The electrical units of a battery-driven robot need a common mounting that is wired on the bench and then put into the hull.

- Supports: two steel ledges with inner edges 544 mm apart, with M6 threads 572 mm apart across and 320 mm along. Ribs stand on the ledges 605 mm apart. One pair, 110 mm ahead of the threads' middle, leans inward from 16 mm above the ledges and closes to 432 mm.
- Length available: 450 mm in place; while the shelf is put in, the hull is open from above for a further 240 mm behind.
- Units, all with M5 screws from above: motor driver, 190 × 130 mm, holes 176 × 90; contactor, holes 68 apart; fuse holders, 100 and 36; converter, 88; control box, 148.
- Fifteen cable clamps where cables enter and leave, at front and rear.
- The driver sheds roughly 100 W at full load through its base.
- Units weigh about 2.5 kg; vehicle shocks.
- Nobody can reach underneath once it is in.
- 40 a year.

Heat settles the material. A bare 5052 aluminium sheet, 3 mm thick, spreads the driver's loss over its whole area. At 598 × 400 mm, two faces and about 5 W/m²K for bare metal in still air, 100 W warms it by some 42 K on average and 60 K under the driver, an estimate to be tested. If that is too hot for the driver, black anodising, done before the nuts go in, roughly doubles what the sheet gives off.

The sheet rests 27 mm on each ledge and passes between the ribs with 3.5 mm a side. Front and rear edges are bent down 22 mm to stiffen the 544 mm span. These flanges stop 4 mm short of the ledges, so the shelf lies flat on them. It can't come straight down past the leaning ribs: it is lowered behind them, slid forward under them and set down.

Every unit listed and every clamp screws into a pressed-in M5 nut, 29 in all, since nobody can hold a loose nut below. The driver sits on the middle of the rear half, with the most metal round it. The clamp holes lie in two rows, 23 mm in from the outer faces of the front and rear flanges, which are 406 mm apart. Four 7 mm holes take the M6 screws. All holes are laser-cut with the outline.

The part in CadQuery (millimetres):

```python
"""Shelf."""

import math
import cadquery as cq

CLEAR = {5: 5.5, 6: 7, 8: 9}  # clearance holes by thread; M6 is coarse, for the welded hull
CLINCH = {5: (6.4, 8.7, 2), 6: (8.7, 11, 4)}  # self-clinching nuts: hole, body, height
RIM_X = 272
SHELF_X = 299
SHELF_L = 400
SHELF_T = 3
SHELF_SCREWS = (286, 160)
UNITS = {  # place on the shelf, and the fixing holes about that place
    "Motor driver": ((0, 80), [(x, y) for x in (-88, 88) for y in (-45, 45)]),
    "Contactor": ((-95, -75), [(-34, 0), (34, 0)]),
    "Fuse holder": ((-205, -75), [(0, -50), (0, 50)]),
    "Tap fuse holder": ((25, -100), [(0, -18), (0, 18)]),
    "Converter": ((215, 70), [(-44, 0), (44, 0)]),
    "Board box": ((140, -105), [(-74, 0), (74, 0)]),
}
CLIP_Y = SHELF_L / 2 - 20
CLIP_REACH = {5: 11.5, 7: 12, 9: 13, 13: 14}
CLIPS = {  # x, the shelf's front or rear edge, cable
    "charge in": (-250, -1, 7), "plus": (-205, -1, 9), "minus": (-15, -1, 9), "nose aerial": (245, -1, 5),
    "charge out": (-250, 1, 7), "feed": (-190, 1, 9), "return": (-135, 1, 9), "right phases": (-55, 1, 13), "right sensors": (-18, 1, 5), "left sensors": (18, 1, 5),
    "left phases": (55, 1, 13), "right brake": (108, 1, 5), "left brake": (133, 1, 5), "stop": (158, 1, 5), "aerial": (245, 1, 5),
}
CLIP_HOLES = [(x + CLIP_REACH[d], edge * CLIP_Y) for x, edge, d in CLIPS.values()]


def make_shelf():
    """The driver's heat plate; z = 0 is its underside."""
    bend_y = SHELF_L / 2 - SHELF_T  # the inner bend radius is one thickness
    diagonal = math.sqrt(0.5)
    flange = (
        cq.Workplane("YZ")
        .moveTo(bend_y, 0)
        .threePointArc(
            (bend_y + SHELF_T * diagonal, -SHELF_T + SHELF_T * diagonal),
            (bend_y + SHELF_T, -SHELF_T),
        )
        .lineTo(bend_y + SHELF_T, -22)
        .lineTo(bend_y + 2 * SHELF_T, -22)
        .lineTo(bend_y + 2 * SHELF_T, -SHELF_T)
        .threePointArc(
            (bend_y + 2 * SHELF_T * diagonal, -SHELF_T + 2 * SHELF_T * diagonal),
            (bend_y, SHELF_T),
        )
        .close()
        .extrude(RIM_X - 4, both=True)
    )
    unit_holes = [(x + dx, y + dy) for (x, y), holes in UNITS.values() for dx, dy in holes]
    return (
        cq.Workplane("XY")
        .box(2 * SHELF_X, 2 * bend_y, SHELF_T, centered=(True, True, False))
        .union(flange)
        .union(flange.mirror("XZ"))
        .faces(">Z")
        .workplane(origin=(0, 0, SHELF_T))
        .rarray(2 * SHELF_SCREWS[0], 2 * SHELF_SCREWS[1], 2, 2)
        .hole(CLEAR[6], 2 * SHELF_T)
        .pushPoints(unit_holes + CLIP_HOLES)
        .hole(CLINCH[5][0], 2 * SHELF_T)
    )


result = make_shelf()
```
